Background: an air cylinder lifts a table that has its own guides, so the rod must push and pull it without steering it. This part sits on the rod's end and hooks into a slotted flange under the table.

Requirements, measured from the rod's shoulder:
- rod: 16 mm, with an M12 × 1.25 thread 24 mm long and flats 13 mm across to hold it by
- the table rests on this part at 24.5 mm, a height that must come out right without setting
- the flange's slot is 21 mm wide in its upper 4.2 mm and 18 mm wide for the 3.8 mm below
- the rod may be 0.4 mm off the table's centre
- 754 N pushing, 633 N pulling
- 400 a year, in a dry hall

Height without adjustment means that the part has to seat on the rod's shoulder. It is one turned piece, 24.5 mm long, screwed down hard. A mouth 12.5 mm wide and 2.5 mm deep clears the end of the rod's thread, so the faces meet before the thread binds. The rod's end stays 0.5 mm below the top, and only the collar touches the table.

The collar is 20 mm in diameter and 4 mm thick on a 17 mm body, which gives 0.5 mm of float to each side of both slots and 0.2 mm of end play. The slot is open to one side, so pulling shears the collar over about half of π × 17 × 4 = 214 mm², at only 6 MPa. C45 suits the sliding contact and the tightening torque, and blackening adds almost no thickness to the fits. Flats 15 mm across, 8 mm high at the lower end, stay below the flange, within a spanner's reach.

The model, in build123d:

```python
"""Rod coupling. Its top is z = 0; the rod's shoulder lies at z = -24.5."""

from build123d import *

LEAD_IN = 0.5  # chamfer on the outer edge of each end
COLLAR_D, COLLAR_T, COUPLING_D, COUPLING_L = 20, 4, 17, 24.5
COUPLING_FLATS, COUPLING_FLAT_H = 15, 8
COUPLING_MOUTH, COUPLING_MOUTH_L = 12.5, 2.5  # clears the end of the rod's thread
ROD_THREAD = 12
UP = (Align.CENTER, Align.CENTER, Align.MIN)
DOWN = (Align.CENTER, Align.CENTER, Align.MAX)


def spanner_flats(across, height, z=0):
    """Cutter for two flats that face +x and -x."""
    with BuildPart() as cutter:
        with Locations((across, 0, z), (-across, 0, z)):
            Box(across, 2 * across, height, align=UP)
    return cutter.part


def flipped(x, y, z):
    """A place whose z points down."""
    return Location((x, y, z), (180, 0, 0))


with BuildPart() as coupling:
    Cylinder(COLLAR_D / 2, COLLAR_T, align=DOWN)
    Cylinder(COUPLING_D / 2, COUPLING_L, align=DOWN)
    ends = coupling.edges().filter_by(GeomType.CIRCLE).group_by(Axis.Z)
    chamfer(ends[0] + ends[-1], LEAD_IN)
    with Locations(flipped(0, 0, -COUPLING_L)):
        CounterBoreHole(ROD_THREAD / 2, COUPLING_MOUTH / 2, COUPLING_MOUTH_L, COUPLING_L)
    add(spanner_flats(COUPLING_FLATS, COUPLING_FLAT_H, -COUPLING_L), mode=Mode.SUBTRACT)

result = coupling.part
```
